We need the lower end cover for a 40 mm air cylinder. All heights are from the cylinder's foot, which bolts flat to a fixture, so nothing may stand below it.

The cover enters a 41 mm seat from below. A retaining ring occupies 1.5 to 3.25 mm and holds the cover in; its eyes come to 15.8 mm from the axis and need room for pliers. Above, the seat narrows to the 40 mm bore by a cone from 7.4 to 8.2 mm. A 38 × 1.5 mm O-ring seals the cover in the seat.

A nitrile bumper ring, 32 mm outside, 22 mm inside and 2 mm thick, is glued on top and must stop the piston at 9 mm. The air carries no oil and reaches 1.0 MPa, which pushes the cover down with 1.32 kN. We build 3,000 a year.

Everything here is round about one axis, so the cover is turned from 6061-T6 bar and anodised. The inner face is cut first, with the bumper's recess.

The flange is 4.75 mm thick, from the ring at 3.25 mm to an inner face at 8 mm. Its bevelled edge follows the cone of the seat. The bumper sits 1 mm deep in a 32.1 mm recess: it is centred for gluing and stands 1 mm proud, which puts the piston at 9 mm.

The O-ring groove has a 38.6 mm root. In the 41 mm seat that leaves 1.2 mm for a 1.5 mm cord, a squeeze of 20%.

A 27 mm boss on the outside stays 2.3 mm from the ring's eyes and ends 1 mm inside the foot. It backs the 22 mm hollow with a floor 2.5 mm thick. Taken as a freely supported disc, that floor sees about 24 MPa at 1.0 MPa.

The model, in build123d:

```python
"""Rear cover, drawn upside down: its inner face, 8 mm above the foot, lies at z = 0, and z runs down toward the foot."""

from build123d import *

BORE = 40  # H8, honed to Ra 0.2 under its hard coat
EDGE = 0.3  # broken edge of the flange
LEAD_IN = 0.5  # chamfer of the boss
SEAT_D = 41
SEAT_CONE = 0.8  # stops the cover, and leads the piston seal into the bore
COVER_D = SEAT_D - 0.08
REAR_COVER_T = 4.75
REAR_BOSS_D, REAR_BOSS_H = 27, 2.25  # clears the eyes of the ring while pliers close it
REAR_HOLLOW_D, REAR_HOLLOW_DEPTH = 22, 4.5
ORING_ROOT_D, ORING_GROOVE_W = 38.6, 2
ORING_AT = 2.4  # from the inner face of a cover
BUMPER_D = 32
BUMPER_SUNK = 1  # in the rear cover
BUMPER_SEAT_D = BUMPER_D + 0.1
REAR_COVER_H = REAR_COVER_T + REAR_BOSS_H
ON_FLOOR = (Align.CENTER, Align.CENTER, Align.MIN)


def turned(profile):
    """The half section of a round piece, from its (radius, z) corners."""
    with BuildSketch(Plane.XZ) as half:
        with BuildLine():
            Polyline(*profile, close=True)
        make_face()
    return half.sketch


def ring_cut(inner_d, outer_d, z, width):
    """The half section of a groove that begins at z."""
    return turned([(inner_d / 2, z), (outer_d / 2, z), (outer_d / 2, z + width), (inner_d / 2, z + width)])


def cover_profile(thickness, boss_d, height):
    """The outside of a cover, from its inner face at z = 0 to the top of its boss."""
    r, boss = COVER_D / 2, boss_d / 2
    return [(r - (SEAT_D - BORE) / 2, 0), (r, SEAT_CONE), (r, thickness - EDGE), (r - EDGE, thickness), (boss, thickness),
            (boss, height - LEAD_IN), (boss - LEAD_IN, height)]


with BuildPart() as cover:
    revolve(turned([(0, 0), *cover_profile(REAR_COVER_T, REAR_BOSS_D, REAR_COVER_H), (0, REAR_COVER_H)]))
    Cylinder(BUMPER_SEAT_D / 2, BUMPER_SUNK, align=ON_FLOOR, mode=Mode.SUBTRACT)
    Cylinder(REAR_HOLLOW_D / 2, REAR_HOLLOW_DEPTH, align=ON_FLOOR, mode=Mode.SUBTRACT)
    revolve(ring_cut(ORING_ROOT_D, SEAT_D, ORING_AT - ORING_GROOVE_W / 2, ORING_GROOVE_W), mode=Mode.SUBTRACT)

result = cover.part
```
